- The wheel that a micro servo's motor drives. It turns at 9,550 rpm, greased.
- Driven by a 7-tooth pinion, module 0.3, 25° pressure angle, shift +0.45, on an axis 4.35 mm away. Ratio 22:7. Tooth force about 1.1 N at stall.
- The motor is glued in, and its axis may sit 0.025 mm off, plus machining scatter.
- Carried by a steel pinion whose 7 teeth (same module, angle and shift) are turned down to 2.4 mm. The end of this stub is soft and can be spun out to a head 3 mm across and 0.1 thick, which mustn't stand proud.
- Room: a well 7.4 mm wide; the next wheel on the neighbouring arbor passes 0.65 mm above this one's underside.
- 10,000 a year.

The load is tiny, so 0.4 mm of face is enough: 1.1 / (0.4 × 0.3) is 9 MPa before the form factor. A quench would warp so thin a disc. I take 42CrMo4 toughened as sold, turn and broach the blank, and hob it.

It has 22 teeth with a shift of −0.45, to match the pinion at the standard centre distance, and measures 6.93 mm over the tips. Each tooth is 0.04 mm thinner than nominal. A motor 0.025 mm too close uses up 2 × 0.025 × tan 25° = 0.023 mm of that, and the rest is left for machining scatter.

The hole copies the stub's teeth over a 1.8 mm pilot and is 0.02 mm tight at the tips, so torque passes by shape. A recess 3.1 mm across and 0.1 mm deep takes the spun head flush.

The model, in CadQuery:

```python
"""First wheel."""

import math
import cadquery as cq

MODULE = 0.3
PRESSURE_ANGLE = 25  # no undercut on 7 teeth
SHIFT = 0.45  # plus on the pinions, minus on the wheels
BACKLASH = 0.006  # off each tooth
WHEEL_BACKLASH = [0.04, *[BACKLASH] * 4]  # the first wheel leaves room for the motor's place in its bonded seat
STAGES = [(7, 22), (7, 23), (7, 23), (7, 23), (8, 24)]  # pinion and wheel teeth, from the motor on
STUB_D = {7: 2.4, 8: 2.7}  # a pinion's teeth are turned down to this where its wheel sits
STUB_PILOT = {7: 1.8, 8: 2.1}  # the wheel's hole before broaching
STAKE_H = 0.1
STAKE_RECESS_D = 3.1
TIGHT = 0.02  # interference of the thin wheels, jewels and bushes
HARD_TIGHT = 0.01  # of the case-hardened wheels, whose skin can't stretch further
FACES = [0.4, 0.4, 0.5, 0.9, 1.9]  # wheel widths, from the motor on


def polar(radius, degrees):
    return (radius * math.cos(math.radians(degrees)), radius * math.sin(math.radians(degrees)))


def wheel_tip(teeth):
    return MODULE * (teeth + 2 - 2 * SHIFT)


def gear_outline(teeth, shift, tip_d, backlash=BACKLASH):
    """Involute teeth, the first one on +x."""
    pressure = math.radians(PRESSURE_ANGLE)
    base_r = MODULE * teeth / 2 * math.cos(pressure)
    root_r = MODULE * (teeth / 2 - 1.25 + shift)
    involute = lambda angle: math.tan(angle) - angle
    half = (math.pi / 2 + 2 * shift * math.tan(pressure) - backlash / MODULE) / teeth + involute(pressure)
    last = math.acos(2 * base_r / tip_d)
    flank = [(base_r / math.cos(a), math.degrees(half - involute(a))) for a in (last * f for f in (0, 0.45, 0.7, 0.87, 1))]
    foot, pitch = flank[0][1], 360 / teeth
    outline = cq.Workplane("XY").moveTo(*polar(root_r, -foot))
    for k in range(teeth):
        at = k * pitch
        outline = (
            outline.lineTo(*polar(base_r, at - foot))
            .spline([polar(r, at - a) for r, a in flank[1:]], includeCurrent=True)
            .threePointArc(polar(tip_d / 2, at), polar(tip_d / 2, at + flank[-1][1]))
            .spline([polar(r, at + a) for r, a in flank[-2::-1]], includeCurrent=True)
            .lineTo(*polar(root_r, at + foot))
            .threePointArc(polar(root_r, at + pitch / 2), polar(root_r, at + pitch - foot))
        )
    return outline.close()


def stub_hole(teeth, staked, height):
    """A wheel's toothed hole, for the stub of its pinion."""
    stub = gear_outline(teeth, SHIFT, STUB_D[teeth] - (TIGHT if staked else HARD_TIGHT)).extrude(height)
    pilot = cq.Workplane("XY").circle(STUB_PILOT[teeth] / 2).extrude(height)
    return stub.union(pilot)


stage = 0
staked = True

teeth = STAGES[stage][1]
gear = gear_outline(teeth, -SHIFT, wheel_tip(teeth), WHEEL_BACKLASH[stage]).extrude(FACES[stage])
gear = gear.cut(stub_hole(STAGES[stage + 1][0], staked, FACES[stage]))
if staked:
    gear = gear.cut(cq.Workplane("XY").circle(STAKE_RECESS_D / 2).extrude(STAKE_H))

result = gear
```
